- The fixed half of a click in a propeller's folding hinge: the blade must snap in every 90° and still turn by hand.
- It lies on an aluminium cheek, z = 0, round an 8 mm bolt. The cheek has two round-ended slots, 2.5 mm wide and 1 mm deep, between 5.25 and 9.75 mm from the axis on the y axis.
- Facing it is a hardened flange, 19 mm across, at z = 0.8 when clicked in. The flange has four radial V notches with 45° flanks, 1.3 mm wide, at 45° to the slots.
- Springs press the flange down with 160 N, and with 240 N after the 0.4 mm of lift they allow for.
- Up to 2.5 N m about the axis.
- Wet, dusty, little grease. 2,000 a year.

The blade rubs over this piece at every fold, so it is stainless 420, turned, milled and hardened.

The disc is 18.6 mm across and 0.7 mm thick. Four teeth stand 0.5 mm above it, from 6.5 mm radius to the rim, with 45° flanks and 0.5 mm lands. They wedge in the V notches on their flanks, which leaves 0.1 mm between the faces and no play in the click. To get out, the flange rises 0.4 mm. At a mean radius of 7.9 mm and a friction coefficient of 0.15 this takes 0.16 × 7.9 × 1.35 = 1.7 N m at the start and, with the springs at 240 N, 0.24 × 7.9 × 1.35 = 2.6 N m at the top, which a hand on a long blade gives easily.

Two lugs, 2.45 mm wide and 0.9 mm high, pass the torque to the cheek. The 2.6 N m, a little over the brief's figure, puts 173 N on each, or 96 MPa on its 1.8 mm² flank, which a strong aluminium cheek bears. The bore is 8.2 mm: the bolt keeps the washer central, and the lugs stop it from turning.

The model, in build123d:

```python
"""Cam washer. Its back lies on a cheek at z = 0, with the lugs below and the teeth above."""

from build123d import *

CAM_D, CAM_BORE, CAM_T, CAM_LIFT, CAM_GAP = 18.6, 8.2, 0.7, 0.4, 0.1
TEETH, TOOTH_PHASE, TOOTH_LAND, TOOTH_R0 = 4, 45, 0.5, 6.5  # flanks of 45 degrees
TOOTH_H = CAM_LIFT + CAM_GAP
LUG_W = 2.45
LUG_H = 0.9
LUG_R1 = 8.5
UP = (Align.CENTER, Align.CENTER, Align.MIN)
DOWN = (Align.CENTER, Align.CENTER, Align.MAX)


def half_section(*points):
    """A turned outline in the XZ plane from corners (r, z); a third number rounds the corner."""
    with BuildSketch() as outline:
        Polygon(*[p[:2] for p in points], align=None)
        for r, z, *radius in points:
            if radius:
                fillet(outline.vertices().sort_by_distance((r, z, 0))[0], radius[0])
    return Plane.XZ * outline.sketch.face()


foot, land, top = TOOTH_LAND / 2 + TOOTH_H, TOOTH_LAND / 2, CAM_T + TOOTH_H
with BuildPart() as washer:
    for k in range(TEETH // 2):
        with BuildSketch(Plane.YZ.rotated((0, 0, TOOTH_PHASE + k * 360 / TEETH))):
            Polygon((-foot, CAM_T), (foot, CAM_T), (land, top), (-land, top), align=None)
        extrude(amount=CAM_D, both=True)
    Box(LUG_W, CAM_D, LUG_H, align=DOWN)
    revolve(half_section((TOOTH_R0, -LUG_H), (LUG_R1, -LUG_H), (LUG_R1, 0), (CAM_D / 2, 0), (CAM_D / 2, top), (TOOTH_R0, top)), Axis.Z, mode=Mode.INTERSECT)
    Cylinder(CAM_D / 2, CAM_T, align=UP)
    Hole(CAM_BORE / 2)

result = washer.part
```
